This part lines the bay of a benchtop instrument, carries a 6.2 kg slide-in module and guards the fan below. Take x rearward from the connector wall, y from the bay's middle and z from the floor's upper face. The connector wall's flanges, 232 mm wide overall, fit inside it with screws at x 11, z 16 and 60. Housing walls stand outside from z 71 up, 235.1 mm apart at their foot and 235.5 at z 86, with M3 screws at x 120 and 173, z 77. On each side a catch pulls with 40 N on screws at x 212.5, z 58.2 and 77.8; the upper one goes on into the housing. Rails are screwed down at x 79 and 169, y ±105, and an air baffle at x 15, y ±80. The back wall, at x 220.5, takes screws at y ±35, z -10. The fan's 115.6 mm bore is centred at x 86, with screws on a 105 mm square; its rotor turns 4.9 mm below the face it is mounted on. Fingertips must stay out. 800 a year.

One folded sheet can be floor, both walls and fan guard, so I cut it by laser and bend it from 1.52 mm DC01 steel. The gap between the connector wall's flanges and the housing is 1.57 mm a side at the housing walls' foot and 1.75 at the tray's top, and this gauge just fits it. At 800 a year a stamping die is not worth buying.

The walls rise 86 mm to reach the housing's screws. At the rear a flange 104 mm wide folds down 18 mm to meet the back wall.

The guard is 19 slots, 4 mm wide at 6 mm pitch, cut to the outline of the fan's bore. That leaves about two thirds of it open and keeps fingertips off the blades. The rails' screws lie 11 mm from the walls, where the floor is stiffest.

Most side holes are 3.8 mm for M3, so the tray can be set to the connector wall's guide pins with a gauge before it is tightened. The lower catch screw's 4.2 mm hole takes a self-clinching nut, and such an M3 nut needs 4.8 mm from its middle to the sheet's edge. Walls that ended with the floor, at x 216.96, would leave it 4.46. So from z 6 up the side walls run on to x 218, which gives the nut 5.5 mm and stays 2.5 mm clear of the back wall. The floor itself stops short, to end 0.5 mm before the rear flange's bend begins. Cut edges are broken by 0.3 mm, since hands reach in here, and the sheet is zinc plated.

The part in build123d (millimetres):

```python
"""Bay tray. The brief's datum lies at x 220, z 84 here."""

import math
from build123d import *

THIN = 1.52
EDGE = 0.3  # chamfer on the cut edges; round holes stay square
CLEAR_M3 = 3.4
PRESS_M3 = 4.2
LAND_LOW = 170
WALL_SCREWS = [(340, 161), (393, 161)]
BACK_X = 440.5
BAY_Y, BAY_FLOOR, BAY_FRONT = 116, 84, 224
WALL_FOOT, WALL_REAR = 90, 438  # from this height up the side walls run on past the floor, to give the catch's clinch nut its edge distance
BULKHEAD_SIDE_SCREWS = [(231, 100), (231, 144)]
BACK_SCREWS = [(y, 74) for y in (-35, 35)]
FAN_X = 306
FAN_PITCH = 105
FAN_BORE = 115.6
GUARD_SLOT, GUARD_PITCH = 4, 6  # ISO 13857: no fingertip passes
BAFFLE_SCREWS = [(235, -80), (235, 80)]
RAIL_X = 344
RAIL_Y = (95, 109)
RAIL_SCREWS = (-45, 45)
CATCH_SCREW = (432.5, 9.8)
HUB = (414, 152)
SIDES = (-1, 1)


def corners(a, b):
    return [(i * a / 2, j * b / 2) for i in SIDES for j in SIDES]


def folded(points, t, r=None):
    """The section of a sheet of thickness t that lies to the left of the line through points, with inner bend radius r."""
    r, spots = r or t, [Vector(*p) for p in points]
    ways = [(b - a).normalized() for a, b in zip(spots, spots[1:])]
    lefts = [Vector(-w.Y, w.X) for w in ways]
    pairs = zip([lefts[0], *lefts], [*lefts, lefts[-1]])
    far = [p + (a + b) * (t / (1 + a.dot(b))) for p, (a, b) in zip(spots, pairs)]
    with BuildSketch(mode=Mode.PRIVATE) as section:
        with BuildLine():
            Polyline(*spots, *far[::-1], close=True)
        make_face()
        for near, back, a, b in zip(spots[1:], far[1:], ways, ways[1:]):
            inner, outer = (back, near) if a.cross(b).Z > 0 else (near, back)
            fillet(section.vertices().sort_by_distance(outer)[0], r + t)
            fillet(section.vertices().sort_by_distance(inner)[0], r)
    return section.sketch


def prism(sketch, plane, start, end):
    """The sketch laid on the plane, from start to end along its normal."""
    return extrude(plane.offset(start) * sketch, amount=end - start, dir=plane.z_dir, mode=Mode.PRIVATE)


def bores(plane, places, d, start, end):
    """Cylinders at those places of the plane, from start to end along its normal."""
    low = plane.offset(min(start, end))
    return [Solid.make_cylinder(d / 2, abs(end - start), Plane(low.from_local_coords(p), z_dir=low.z_dir)) for p in places]


ACROSS = Plane.XZ  # sketch in x and z; its normal is -y
ALONG = Plane.YZ  # sketch in y and z; its normal is +x
LEVEL = Plane.XY
FAN_SCREWS = [(FAN_X + x, y) for x, y in corners(FAN_PITCH, FAN_PITCH)]
CATCH_SCREWS = [(CATCH_SCREW[0], HUB[1] + s * CATCH_SCREW[1]) for s in SIDES]
SKIRT_HOLES = [*WALL_SCREWS, CATCH_SCREWS[1]]  # for the housing's screws; the catch's upper screw holds the housing too
RAIL_SCREW_Y = RAIL_Y[1] - 4
RAIL_HOLES = [(RAIL_X + x, s * RAIL_SCREW_Y) for x in RAIL_SCREWS for s in SIDES]


def bay_tray_as_folded():
    wide, low = BAY_Y + THIN, BAY_FLOOR - THIN
    with BuildPart() as tray:
        add(prism(folded([(-wide, LAND_LOW), (-wide, low), (wide, low), (wide, LAND_LOW)], THIN), ALONG, BAY_FRONT, BACK_X - 2 * THIN - 0.5))
        for wall in ([(-wide, LAND_LOW), (-wide, WALL_FOOT)], [(wide, WALL_FOOT), (wide, LAND_LOW)]):
            add(prism(folded(wall, THIN), ALONG, BACK_X - 10, WALL_REAR))
        add(prism(folded([(BACK_X, BAY_FLOOR - 18), (BACK_X, BAY_FLOOR), (BACK_X - 10, BAY_FLOOR)], THIN), ACROSS, -52, 52))
        with BuildSketch(LEVEL.offset(low)):  # the fan's guard
            for x in range(-9 * GUARD_PITCH, 10 * GUARD_PITCH, GUARD_PITCH):
                with Locations((FAN_X + x, 0)):
                    SlotOverall(2 * math.sqrt((FAN_BORE / 2) ** 2 - x ** 2), GUARD_SLOT, rotation=90)
        extrude(amount=THIN, mode=Mode.SUBTRACT)
        add(bores(LEVEL, FAN_SCREWS, 5.3, low, BAY_FLOOR), mode=Mode.SUBTRACT)
        add(bores(LEVEL, RAIL_HOLES, CLEAR_M3, low, BAY_FLOOR) + bores(LEVEL, BAFFLE_SCREWS, PRESS_M3, low, BAY_FLOOR), mode=Mode.SUBTRACT)
        add(bores(ACROSS, SKIRT_HOLES + BULKHEAD_SIDE_SCREWS, 3.8, -wide, wide), mode=Mode.SUBTRACT)  # the tray is set to the guide pins with a gauge
        add(bores(ACROSS, CATCH_SCREWS[:1], PRESS_M3, -wide, wide), mode=Mode.SUBTRACT)
        add(bores(ALONG, BACK_SCREWS, PRESS_M3, BACK_X - THIN, BACK_X), mode=Mode.SUBTRACT)
    return tray.part


sheet = bay_tray_as_folded()

def through(edge):
    return abs(edge.length - THIN) < 0.005

with BuildPart() as part:
    add(sheet)
    cuts = part.faces().filter_by(lambda face: any(map(through, face.edges())))
    chamfer([edge for edge in cuts.edges() if not through(edge) and not edge.is_closed], EDGE)

result = part.part
```
